- Folding blade for the anticlockwise rotors (seen from above) of a crop-spraying drone. Two make a rotor; 1,200 a year.
- Thrust per rotor: 49 N at 2,700 rpm in the hover, 98 N at 4,100 rpm.
- Datum: the blade's upright pivot, 25 mm from the rotor's axis. The opposite blade's pivot is 50 mm away, and both must swing.
- It turns on a bush 13.9 mm across, between friction washers 30 mm across whose faces are 8 mm apart.
- The next rotor's axis is 775 mm away, with a rotor of the same size. Tips need 50 mm between them.
- Rotation alone straightens the blade; it folds by hand for transport.
- Wet fields and farm chemicals. Blades are swapped in pairs of equal weight, so they must be closely alike.

Twelve hundred twisted, near-identical blades a year justify an injection mould. Glass-filled nylon gives stiffness and toughness, though water weakens it, so I keep stresses low.

The tip is 330 mm from the pivot, which makes a 710 mm rotor and leaves 65 mm to its neighbour. The blade is widest, 60 mm, at 110 mm from the pivot. Pitch falls from 16° near the root to 5.5° at the tip, as the speed rises. Hover needs a mean lift coefficient of about 0.8, hence 6% camber over most of the span.

At 4,100 rpm the blade pulls about 2.4 kN. The root is a disc 46 mm across, which clears its twin by 4 mm, and 6 mm thick. A boss fills the 8 mm between the washers, so the bush presses with 2,400 / (13.9 × 8) = 22 MPa. Just outside the disc the section carries about 17 MPa of pull. Bending comes on top; a spin test of soaked blades must settle it.

The part in CadQuery (millimetres):

```python
"""Left blade."""

import math
import cadquery as cq

BUSH_D = 14
BLADE_T, BLADE_BOSS, BLADE_EYE, BLADE_EYE_T = 8, 20, 46, 6  # a blade pulls 2.4 kN at full speed: 22 MPa on the bush and 40 at the hole's edge
BLADE = ((6, 28, 5.4, 0, 0), (30, 36, 5.6, 8, 1), (62, 46, 5.6, 16, 4), (110, 60, 5.2, 14, 6), (165, 58, 4.6, 10, 6.5), (220, 50, 4, 8, 6.5), (275, 39, 3.3, 6.5, 6.5),
         (310, 28, 2.8, 6, 6), (330, 14, 2.3, 5.5, 5))
AIRFOIL = ((0.4, 0, 0), (0.4, 0.55, 0), (0.15, 0.8, 1.6), (-0.3, 0.35, 1.6), (-0.6, 0.4, 0), (-0.6, 0, 0))  # control points, in chords, thicknesses and cambers


def blade_section(x, chord, thick, pitch, camber):
    """Back and face, which meet at the leading and the trailing edge."""
    rise, arch = chord * math.tan(math.radians(pitch)), chord * camber / 100
    return cq.Wire.assembleEdges([
        cq.Edge.makeBezier([cq.Vector(x, u * chord, side * v * thick + u * rise + w * arch) for u, v, w in AIRFOIL[::way]])
        for side, way in ((1, 1), (-0.85, -1))
    ])


def aerofoil(hand):
    """Twisted along +x; hand 1 turns anticlockwise from above, -1 clockwise."""
    blade = cq.Workplane(obj=cq.Solid.makeLoft([blade_section(*station) for station in BLADE]))
    return blade.mirror("XZ") if hand < 0 else blade


def blade_eye():
    """Thickest round the hole, where it is stressed most."""
    eye = cq.Workplane("XY").circle(BLADE_EYE / 2).extrude(BLADE_EYE_T / 2, both=True)
    boss = cq.Workplane("XY").circle(BLADE_BOSS / 2).extrude(BLADE_T / 2, both=True)
    return eye.union(boss).rotate((0, 0, 0), (0, 0, 1), 180)


hand = 1

bore = cq.Workplane("XY").circle(BUSH_D / 2 + 0.05).extrude(BLADE_T, both=True)

result = aerofoil(hand).union(blade_eye()).cut(bore)
```
